The far end of a stage's lead screw needs a steady rest; the motor end already fixes the screw lengthwise. The screw's 8 mm journal carries a 608 bearing, 22 mm across and 7 mm wide, whose axis lies 16 mm above a flat machined pad. A retainer plate 30 mm square, with an 18 mm opening and four M3 holes on a 22 mm square, closes the outer side. On the inner side a rubbery buffer ring, 14 mm inside and 24 mm outside, is bonded on, and the travelling nut may run into it with 140 N. Each machine has two such screws, so 300 are needed a year.

If this end also held the screw lengthwise, any error in length, or any growth with warmth, would load the bearings. So the bearing floats. Its 22 mm seat is 8 mm deep for a bearing 7 mm wide, which leaves 0.5 mm free on each side between a 3 mm lip and the retainer.

The lip has an 18 mm opening and stays clear of the inner ring. Its outer face carries the buffer.

The block is 11 mm thick, with a foot 46 mm wide and 8 mm high. One M4 screw goes down through each end of the foot, 5.5 mm from the edge over which the buffer's push would tip it. Each takes 140 x 16 / 5.5 / 2 = 204 N, well within an M4.

I mill it from 6061 in three set-ups and anodise it. A casting pattern isn't worth it for so small a block.

CAD program (FreeCAD, mm):

```python
"""Tail block. Its bearing floats between the lip and a retainer.
The origin lies on the screw's axis. z points along it toward the motor, y points up, and the pad is at y = -16."""

import FreeCAD as App
import Part
from FreeCAD import Vector


def grid(us, vs):
    return [(u, v) for u in us for v in vs]


CLEAR = {2.5: 2.9, 3: 3.4, 4: 4.5, 5: 5.5, 6: 6.6, 8: 9}
SMALL_BEARING = (8, 12.5, 22, 7)
BEARING_LIP = 18
AXIS_H = 16
RETAINER_SCREWS = grid((-11, 11), (-11, 11))
EAR_TOP = -8
TAIL_Z, TAIL_FLOAT, TAIL_SCREWS = (-7.5, 3.5), 0.5, grid((-19, 19), (-2,))


def slab(x0, x1, y0, y1, z0, z1):
    return Part.makeBox(x1 - x0, y1 - y0, z1 - z0, Vector(x0, y0, z0))


def rods(points, d, start, end, axis="z"):
    """Cylinders from start to end along z, at (x, y), or along y, at (x, z)."""
    if axis == "y":
        return [Part.makeCylinder(d / 2, end - start, Vector(u, start, v), Vector(0, 1, 0)) for u, v in points]
    return [Part.makeCylinder(d / 2, end - start, Vector(u, v, start)) for u, v in points]


ORIGIN = [(0, 0)]

block = slab(-15, 15, -AXIS_H, 15, *TAIL_Z)
block = block.fuse(slab(-23, 23, -AXIS_H, EAR_TOP, *TAIL_Z)).removeSplitter()
bores = rods(ORIGIN, SMALL_BEARING[2], TAIL_Z[0], TAIL_FLOAT)
bores += rods(ORIGIN, BEARING_LIP, *TAIL_Z)
bores += rods(RETAINER_SCREWS, 3, *TAIL_Z)
bores += rods(TAIL_SCREWS, CLEAR[4], -AXIS_H, EAR_TOP, "y")
for bore in bores:
    block = block.cut(bore)

result = block.removeSplitter()
Part.show(result)
```
